This is the outer body of a robot waiter, from skirt to chest; 60 a year. Datum: floor under the axle, x rearward. It rests on a ring at x 122, z 955, with a 77 mm lip rising to z 972 and four M4 screws on an 88 mm circle. Four 28 mm posts, z 8 to 42, steady its foot on a 292 mm radius, 28° off the fore-and-aft line. It needs openings for 88 mm shoulder stubs (x 112, z 885) and two forward 10 mm sonar heads in 14 mm rubber rings (z 409, 435). It takes a flush front hatch, 318 x 124 (z 128), rear covers, 250 x 132 (z 180) and 160 x 190 (z 445), and a console, 150 x 216, leaning 10° (x 246, z 800). Two keepers, glued inside, carry the hatch and lead drips off from its top seam. A 520 mm round chassis fills z 130, with an 88 mm wide sill that reaches back to x 283. Stay within a 700 mm circle. Guests push it; soup and wet cloths reach it.

One seamless skin keeps soup out, with foam to close the shoulders, and at 60 a year a simple rotational mould suits it. The shell is PA6, 5 mm thick and 935 mm high, with its openings routed afterwards, then painted.

Nylon grows with moisture, perhaps 5 mm over this height. The shell therefore hangs from the ring, close to the shoulders, whose 93 mm openings leave 2.5 mm round the stubs. Left open, these gaps would let in soup that runs down the chest, to drip on the electronics. The stubs' designer is therefore asked to stick a strip of soft closed-cell foam round each, 4 mm thick and 20 mm wide from its inner end. Squeezed to 2.5 mm, it fills the gap, still lets the nylon move, and leaves the screw holes under the stub free. At the foot, four tabs fork round the posts with 29 mm slots and slide on them. They centre the skirt without carrying it.

The skirt is about 650 mm across, to pass round the chassis, and meets the slim trunk in a 26 mm fillet. The console sits in a recess whose sides flare at 45°, so the mould comes off. The front opening is 1 mm larger than its hatch all round. The rear covers lie on the skin and lap their openings by 15 mm. Heat-set M4 inserts take the screws of covers and console. Their holes are 5.6 mm, as 5 mm would be too tight for the usual M4 insert. A crescent is scooped out ahead of the neck.

CAD program (CadQuery, mm):

```python
"""Body shell."""

import math
import cadquery as cq

RIM_Z, RIM_EDGE, SHELL_WALL = 25, 13, 5
SKIRT_ROWS = [(5, -325, 325, 325), (50, -322, 323, 323), (100, -309, 313, 311), (150, -283, 298, 291), (200, -246, 278, 262),
              (250, -197, 250, 224), (295, -139, 218, 179), (330, -83, 183, 133), (355, -32, 150, 91)]
TRUNK_ROWS = [(250, -68, 182, 165), (330, -65, 181, 166), (410, -61, 187, 171), (490, -58, 204, 180), (570, -56, 225, 191),
              (650, -55, 247, 202), (730, -54, 269, 213), (800, -54, 286, 222), (850, -54, 295, 227), (885, -54, 298, 229)]
CHEST_RISE, CHEST_ROUND, WAIST_FILLET = 75, 66, 26
CHEST_TOP = TRUNK_ROWS[-1][0] + CHEST_RISE
SCOOP_X, SCOOP_Z, SCOOP_SLOPE, SCOOP_R = 2, 921, 46, 16  # the crescent's valley at its middle
SCOOP_HALF, SCOOP_BACK, SCOOP_RISE, SCOOP_LIP = 160, 84, 42, 16  # how it sweeps back and up to the tips; its edges' radius
HATCH_W = 318
HATCH_H = 124
HATCH_Z = 128
HATCH_GAP = 1
HATCH_CORNER = 4.5  # the router's cutter rounds the opening's corners
RANGER_Z, RANGER_PITCH, RANGER_HOLE = 422, 26, 14
SEAT_LIP_D = 77
SEAT_PCD = 88
NECK_HOLE, SHOULDER_HOLE, PANEL_INSERT = SEAT_LIP_D + 0.4, 93, 5.6
FLOOR_HOLE_R, FLOOR_TAB_R, FLOOR_TAB_W, FORK_W, FORK_PLAY = 306, 284, 64, 29, 3
WAIST_W, WAIST_H, WAIST_Z, WAIST_LAP, WAIST_CORNER = 160, 190, 445, 15, 8  # the service cover low on the back
DOOR_W, DOOR_H, DOOR_Z, DOOR_LAP, DOOR_CORNER = 250, 132, 180, 15, 8  # the battery door in the skirt's back
PANEL_X = 246
PANEL_Z = 800
PANEL_TILT = 10
PANEL_W = 152
PANEL_H = 218
PANEL_LEDGE = 15
PANEL_DRAFT, PANEL_COVE, PANEL_LIP = 45, 8, 16
PANEL_SCREWS = (PANEL_W - 14, PANEL_H - 24)
NECK_X = 122
SHOULDER_X = 112
SHOULDER_Z = 885
ARM_Y = 284
SKIRT_ANGLE = 28
SKID_R = 292
CLEAR = {3: 3.4, 4: 4.5, 5: 5.5, 6: 6.6, 8: 9, 10: 11}
SIDES = (-1, 1)  # left, right


def grid(dx, dy):
    return [(i * dx / 2, j * dy / 2) for i in SIDES for j in SIDES]


def pair(pitch):
    return [(0, side * pitch / 2) for side in SIDES]


def square_on(circle):
    return grid(circle / math.sqrt(2), circle / math.sqrt(2))


def bore(places, diameter, depth):
    return places.circle(diameter / 2).extrude(-depth)


def rounded_rect(width, height, corner):
    return cq.Sketch().rect(width, height).vertices().fillet(corner)


SKIRT_BRACKETS = [end + side * SKIRT_ANGLE for end in (0, 180) for side in SIDES]
HATCH = cq.Workplane("YZ", origin=(-340, 0, HATCH_Z))  # in front of the skirt
WAIST = cq.Workplane("YZ", origin=(SHOULDER_X, 0, WAIST_Z))  # inside the trunk, looking back
DOOR = cq.Workplane("YZ", origin=(SHOULDER_X, 0, DOOR_Z))  # inside the skirt, looking back
PANEL = cq.Plane(
    origin=(PANEL_X, 0, PANEL_Z),
    xDir=(0, 1, 0),
    normal=(math.cos(math.radians(PANEL_TILT)), 0, -math.sin(math.radians(PANEL_TILT))),
)  # z points out of the back, y upward


def oval(z, front, back, half):
    stretch = cq.Matrix([[(back - front) / 2, 0, 0, (back + front) / 2], [0, half, 0, 0], [0, 0, 1, z], [0, 0, 0, 1]])
    return cq.Wire.assembleEdges([cq.Edge.makeCircle(1).transformGeometry(stretch)])


def inset(rows, depth):
    """The rows of the surface that lies depth inside the given one."""
    out = []
    for k, (z, front, back, half) in enumerate(rows):
        below, above = rows[max(k - 1, 0)], rows[min(k + 1, len(rows) - 1)]
        leans = [math.atan2(way * (below[i] - above[i]), above[0] - below[0]) for i, way in ((1, -1), (2, 1), (3, 1))]
        drop = depth * math.sin(leans[2])
        at_front, at_back, at_side = [(depth - drop * math.sin(lean)) / math.cos(lean) for lean in leans]
        out.append((z - drop, front + at_front, back - at_back, half - at_side))
    return out


def skirt(depth):
    return cq.Solid.makeLoft([oval(*row) for row in inset(SKIRT_ROWS, depth)])


def trunk(depth):
    z, front, back, half = TRUNK_ROWS[-1]
    rows = inset(TRUNK_ROWS, depth)[:-1]
    for turn in map(math.radians, range(0, 91, 10)):  # the chest rounds over into its flat top
        normal = cq.Vector(CHEST_RISE * math.cos(turn), CHEST_ROUND * math.sin(turn), 0).normalized()
        step = CHEST_ROUND * (1 - math.cos(turn)) + depth * normal.x
        rows.append((z + CHEST_RISE * math.sin(turn) - depth * normal.y, front + step, back - step, half - step))
    return cq.Solid.makeLoft([oval(*row) for row in rows])


def scoop(depth):
    """What the crescent takes out of the chest: a level floor and a sloping back, swept round the neck."""
    slope, sections = math.radians(SCOOP_SLOPE), []
    for y in range(-180, 181, 45):
        share, rate = (y / SCOOP_HALF) ** 2, 2 * y / SCOOP_HALF ** 2
        floor = depth * math.hypot(1, SCOOP_RISE * rate)
        wall = depth * math.hypot(1, math.tan(slope), (SCOOP_RISE - SCOOP_BACK * math.tan(slope)) * rate)
        valley = cq.Vector(SCOOP_X + SCOOP_BACK * share + (wall - floor) / math.tan(slope), y, SCOOP_Z + SCOOP_RISE * share - floor)
        ahead, up = cq.Vector(-1, 0, 0), cq.Vector(math.cos(slope), 0, math.sin(slope))
        reach = (SCOOP_R + depth) * math.tan(slope / 2)
        corners = [valley + up * reach, valley + up * 100, valley + up * 100 + ahead * 240, valley + ahead * 170, valley + ahead * reach]
        edges = [cq.Edge.makeLine(a, b) for a, b in zip(corners, corners[1:])]
        edges.append(cq.Edge.makeTangentArc(corners[-1], ahead * -1, corners[0]))
        sections.append(cq.Wire.assembleEdges(edges))
    return cq.Solid.makeLoft(sections)


def panel_recess(depth):
    grow = (PANEL_COVE + depth) * math.tan(math.radians(45 - PANEL_DRAFT / 2))
    recess = (
        cq.Workplane("XY")
        .placeSketch(rounded_rect(PANEL_W + 2 * grow, PANEL_H + 2 * grow, 12 + grow))
        .extrude(70, taper=-PANEL_DRAFT)
        .faces("<Z").edges().fillet(PANEL_COVE + depth)
    )
    return recess.val().moved(cq.Location(PANEL) * cq.Location((0, 0, -depth)))


def cut_with_lip(body, tool, radius):
    """Cut the tool out of the body and round the edges where their surfaces cross."""
    old = cq.Compound.makeCompound(body.val().Edges() + tool.Edges())

    def crossing(edge):
        return cq.Vertex.makeVertex(*edge.positionAt(0.4).toTuple()).distance(old) > 0.05

    return body.cut(tool).edges().filter(crossing).fillet(radius)


def figure(depth):
    """The closed body as its mould forms it, or the room that lies depth inside."""
    below = cq.Workplane("XY").box(700, 700, RIM_Z + depth, centered=(True, True, False))
    body = cq.Workplane(obj=skirt(depth)).cut(below)
    body = body.faces("<Z").edges().fillet(RIM_EDGE - 0.8 * depth)  # the melt gathers in the corner
    body = (
        body.union(trunk(depth))
        .edges().filter(lambda edge: edge.BoundingBox().ylen > 20 and 250 < edge.Center().z < 400)
        .fillet(WAIST_FILLET + depth)
    )
    body = cut_with_lip(body, scoop(depth), SCOOP_LIP - depth)
    return cut_with_lip(body, panel_recess(depth), PANEL_LIP - depth)


def back_screws(skin, across, high, middle):
    """Four places on the back of a skin, with their z pointing out."""
    side = cq.Workplane(obj=skin).faces("%BSPLINE").val()
    places = []
    for y, z in grid(across, high):
        line = cq.Edge.makeLine(cq.Vector(SHOULDER_X, y, middle + z), cq.Vector(400, y, middle + z))
        hit = max(line.intersect(skin).Vertices(), key=lambda vertex: vertex.X)
        point = cq.Vector(hit.X, hit.Y, hit.Z)
        places.append(cq.Plane(origin=point, normal=side.normalAt(point)))
    return places


def waist_screws():
    return back_screws(trunk(0), WAIST_W - WAIST_LAP, WAIST_H - WAIST_LAP, WAIST_Z)


def door_screws():
    return back_screws(skirt(0), DOOR_W - DOOR_LAP, DOOR_H - DOOR_LAP, DOOR_Z)


def floor_opening():
    """Four tabs stay. Each forks round a post and slides on it as the nylon swells and shrinks"""
    floor, height = cq.Workplane("XY", origin=(0, 0, RIM_Z - 1)), SHELL_WALL + 4
    opening = floor.circle(FLOOR_HOLE_R).extrude(height)
    tab = floor.moveTo(FLOOR_TAB_R + FLOOR_HOLE_R / 2, 0).rect(FLOOR_HOLE_R, FLOOR_TAB_W).extrude(height)
    fork = floor.moveTo(FLOOR_TAB_R, 0).slot2D(2 * (SKID_R + FORK_PLAY - FLOOR_TAB_R) + FORK_W, FORK_W).extrude(height)
    for angle in SKIRT_BRACKETS:
        opening = opening.cut(tab.rotate((0, 0, 0), (0, 0, 1), angle))
        opening = opening.union(fork.rotate((0, 0, 0), (0, 0, 1), angle))

    def corner(edge):
        center = edge.Center()
        radius = math.hypot(center.x, center.y)
        return abs(center.y) > 1 and (radius < SKID_R or abs(radius - FLOOR_HOLE_R) < 0.1)

    return opening.edges("|Z").filter(corner).fillet(6)


def waist_outline(lap):
    return rounded_rect(WAIST_W - 2 * lap, WAIST_H - 2 * lap, WAIST_CORNER)


def door_outline(lap):
    return rounded_rect(DOOR_W - 2 * lap, DOOR_H - 2 * lap, DOOR_CORNER)


def hatch_outline(grow):
    return rounded_rect(HATCH_W + 2 * grow, HATCH_H + 2 * grow, HATCH_CORNER + grow)


def panel_opening():
    return rounded_rect(PANEL_W - 2 * PANEL_LEDGE, PANEL_H - 2 * PANEL_LEDGE, 8)


neck = cq.Workplane("XY", origin=(NECK_X, 0, CHEST_TOP + 1))
shell = (
    figure(0)
    .cut(figure(SHELL_WALL))
    .cut(floor_opening())
    .cut(HATCH.placeSketch(hatch_outline(HATCH_GAP)).extrude(170))
    .cut(cq.Workplane("YZ", origin=(PANEL_X, 0, PANEL_Z)).placeSketch(panel_opening()).extrude(28, both=True))
    .cut(WAIST.placeSketch(waist_outline(WAIST_LAP)).extrude(150))
    .cut(DOOR.placeSketch(door_outline(DOOR_LAP)).extrude(220))
    .cut(bore(neck, NECK_HOLE, 3 * SHELL_WALL))
    .cut(bore(neck.pushPoints(square_on(SEAT_PCD)), CLEAR[4], 3 * SHELL_WALL))
    .cut(cq.Workplane("XZ", origin=(SHOULDER_X, 0, SHOULDER_Z)).circle(SHOULDER_HOLE / 2).extrude(ARM_Y, both=True))
    .cut(cq.Workplane("YZ", origin=(-70, 0, RANGER_Z)).pushPoints(pair(RANGER_PITCH)).circle(RANGER_HOLE / 2).extrude(25))
)
for place in waist_screws() + door_screws():
    shell = shell.cut(bore(cq.Workplane(place).workplane(offset=1), PANEL_INSERT, SHELL_WALL + 3))
shell = shell.cut(bore(cq.Workplane(PANEL).pushPoints(grid(*PANEL_SCREWS)), PANEL_INSERT, SHELL_WALL + 2))  # heat-set inserts M4

result = shell
```
